This plate is the backbone of a small four-propeller camera aircraft, 200 a year, and joins the motors, the body and the propeller ducts. From its centre, x forward and y left, it carries motors at (±48.4, ±63.7) mm, each with four M2 screws on a 12 to 16 mm circle and a 6 mm shaft clip below; M3 standoffs at (±27.5, ±12.5) and (±64, ±12.5); and M2 board stacks 20 and 25.5 mm square at the centre. The ducts, 80 mm in bore round each motor axis, rest on its top face and are fixed with 2 mm screws at (±75.6, ±99.6) and (0, ±63.7); each front motor pulls up with 5.5 N, air must pass freely through the ducts, and every gram counts.

The motors need stiff, narrow arms that leave the air its way. Aluminium 7075-T6, 3 mm thick, is milled underside up, so that holes, outline and pockets come from one set-up.

The arms are 9 mm wide. A channel 3.5 mm wide and 2.1 mm deep takes 27% of their section but only 23% of their stiffness. What remains gives 3 × 71,700 × 15.5 / 60³ = 15 N/mm at the motor, and 5.5 × 50 / 9.3 = 30 MPa where the channel begins.

Braces and spokes of 6.3 mm carry the ducts. They end in 24 mm motor pads and 9 mm tabs, and have the same channels. The channels stop short of pads and screws, which keep the full thickness.

Radial slots in the pads take bolt circles of 12 to 17 mm, round a 7 mm hole for the shaft clip. Pockets under the nose and tail leave a 0.9 mm floor between the standoffs. Inner corners are rounded, up to 7 mm at the arm roots.

The part in CadQuery (millimetres):

```python
"""Bottom plate."""

from math import atan2, cos, degrees, radians, sin, tan
import cadquery as cq

WHEELBASE = 160
ARM_ANGLE = 52.8
MOTOR_X = WHEELBASE / 2 * cos(radians(ARM_ANGLE))
MOTOR_Y = WHEELBASE / 2 * sin(radians(ARM_ANGLE))
BOTTOM_T = 3
POST_Y = 12.5
POST_INNER_X = 27.5
POST_OUTER_X = 64
CORNER_R = 3.5
BODY_L = 2 * (POST_OUTER_X + CORNER_R)
BODY_W = 2 * (POST_Y + CORNER_R)
M3_CLEAR = 3.2
M2_CLEAR = 2.4
ARM_W = 9
SPOKE_W = 6.3
PAD_D = 24
PAD_HOLE_D = 7
MOTOR_SLOT_W = 2.5
MOTOR_SLOT_FROM = 6  # four M2 screws on a circle of 12 to 17: flat motors such as 1804 and 2004, which keep the propeller low in the duct
MOTOR_SLOT_TO = 8.5
MOTOR_SLOT_TURN = 45
EAR_R = 45
EAR_D = 9
BLEND_R = 3
WINDOW_INNER_R = 7
WINDOW_OUTER_R = 3.5
STACK_SMALL = 20  # 20 x 20 M2 board stack
STACK_LARGE = 25.5  # 25.5 x 25.5 M2 all-in-one board
POCKET_DEEP = 2.1
POCKET_R = 3.5
POCKET_BLEND_R = 1
BAY_POCKET_L = 28.5
BAY_POCKET_W = 27
SPINE_POCKET = (12, 65)
SPINE_POCKET_W = 17
CHANNEL_W = 3.5
ARM_CHANNEL = (32, 66)  # from the frame's centre
SPOKE_CHANNEL = (95, 118)
BRACE_CHANNEL = (5.5, 34)  # from the brace's middle
TRUSS_X = (POST_INNER_X + POST_OUTER_X) / 2


def four(x, y):
    """A point and its mirror images in both centre lines."""
    return [(x, y), (-x, y), (-x, -y), (x, -y)]


def along_arm(reach):
    return reach * cos(radians(ARM_ANGLE)), reach * sin(radians(ARM_ANGLE))


MOTORS = four(MOTOR_X, MOTOR_Y)
EARS = four(*along_arm(WHEELBASE / 2 + EAR_R))
DUCT_SCREWS = EARS + [(0, MOTOR_Y), (0, -MOTOR_Y)]  # one in each ear and one in the middle of each side brace
POSTS = four(POST_OUTER_X, POST_Y) + four(POST_INNER_X, POST_Y)
STACK_HOLES = four(STACK_SMALL / 2, STACK_SMALL / 2) + four(STACK_LARGE / 2, STACK_LARGE / 2)


def sharp_corners(body):
    """The upright edges at which an outline isn't tangent."""
    solid = body.val()

    def is_sharp(edge):
        faces = edge.ancestors(solid, "Face").Faces()
        ways = [face.normalAt(edge.Center()) for face in faces]
        return ways[0].cross(ways[-1]).Length > 0.02

    return body.edges("|Z").filter(is_sharp)


def turned(body, angle):
    return body.rotate((0, 0, 0), (0, 0, 1), angle)


def rounded_block(x, length, width, height, radius):
    return cq.Workplane("XY", origin=(x, 0, 0)).rect(length, width).extrude(height).edges("|Z").fillet(radius)


def slot_between(start, end, width):
    """A slot along X, by the centres of its ends."""
    return (
        cq.Workplane("XY", origin=((start + end) / 2, 0, 0))
        .slot2D(abs(end - start) + width, width)
        .extrude(POCKET_DEEP)
    )


def window_x(y):
    return y / tan(radians(ARM_ANGLE)) - ARM_W / 2 / sin(radians(ARM_ANGLE))


inner, outer = BODY_W / 2, MOTOR_Y - SPOKE_W / 2
arm, spoke, brace = (slot_between(*ends, CHANNEL_W) for ends in (ARM_CHANNEL, SPOKE_CHANNEL, BRACE_CHANNEL))

plate = rounded_block(0, BODY_L, BODY_W, BOTTOM_T, CORNER_R)  # the nose ends as the tail does
for angle in (ARM_ANGLE, -ARM_ANGLE):
    for length, width in ((WHEELBASE, ARM_W), (WHEELBASE + 2 * EAR_R, SPOKE_W)):
        plate = plate.union(turned(cq.Workplane("XY").rect(length, width).extrude(BOTTOM_T), angle))
# Side braces from pad to pad
web = cq.Workplane("XY").polyline([(0, 0), (MOTOR_X, MOTOR_Y), (-MOTOR_X, MOTOR_Y)]).close().extrude(BOTTOM_T)
side = cq.Workplane("XY", origin=(0, MOTOR_Y, 0)).rect(2 * MOTOR_X, SPOKE_W).extrude(BOTTOM_T)
for angle in (0, 180):
    plate = plate.union(turned(web, angle)).union(turned(side, angle))
plate = plate.union(cq.Workplane("XY").pushPoints(MOTORS).circle(PAD_D / 2).extrude(BOTTOM_T))
plate = plate.union(cq.Workplane("XY").pushPoints(EARS).circle(EAR_D / 2).extrude(BOTTOM_T))
plate = sharp_corners(plate).fillet(BLEND_R)

# The window between two arms and their brace
window = (
    cq.Workplane("XY")
    .polyline([(-window_x(inner), inner), (window_x(inner), inner), (window_x(outer), outer), (-window_x(outer), outer)])
    .close()
    .extrude(BOTTOM_T)
    .edges("|Z").edges("<Y").fillet(WINDOW_INNER_R)
    .edges("|Z").edges(">Y").fillet(WINDOW_OUTER_R)
)
plate = plate.cut(window).cut(turned(window, 180))

# Motor pads: room for the shaft's clip, and a cross of slots, turned against the arm
for x, y in MOTORS:
    pad = cq.Workplane("XY", origin=(x, y, 0))
    slots = (
        pad.polarArray((MOTOR_SLOT_FROM + MOTOR_SLOT_TO) / 2, degrees(atan2(y, x)) + MOTOR_SLOT_TURN, 360, 4)
        .slot2D(MOTOR_SLOT_TO - MOTOR_SLOT_FROM + MOTOR_SLOT_W, MOTOR_SLOT_W)
        .extrude(BOTTOM_T)
    )
    plate = plate.cut(slots)
plate = plate.cut(cq.Workplane("XY").pushPoints(MOTORS).circle(PAD_HOLE_D / 2).extrude(BOTTOM_T))

# Pockets under the nose and tail bays
pocket = rounded_block(TRUSS_X, BAY_POCKET_L, BAY_POCKET_W, POCKET_DEEP, POCKET_R).union(
    rounded_block(sum(SPINE_POCKET) / 2, SPINE_POCKET[1] - SPINE_POCKET[0], SPINE_POCKET_W, POCKET_DEEP, POCKET_R)
)
pocket = sharp_corners(pocket).fillet(POCKET_BLEND_R)
plate = plate.cut(pocket).cut(turned(pocket, 180))

# Channels under arms, spokes and braces
for x, y in MOTORS:
    angle = degrees(atan2(y, x))
    plate = plate.cut(turned(arm, angle)).cut(turned(spoke, angle))
for y in (MOTOR_Y, -MOTOR_Y):
    for angle in (0, 180):
        plate = plate.cut(turned(brace, angle).translate((0, y, 0)))

plate = plate.cut(cq.Workplane("XY").pushPoints(POSTS).circle(M3_CLEAR / 2).extrude(BOTTOM_T))
plate = plate.cut(cq.Workplane("XY").pushPoints(STACK_HOLES + DUCT_SCREWS).circle(M2_CLEAR / 2).extrude(BOTTOM_T))

result = plate
```
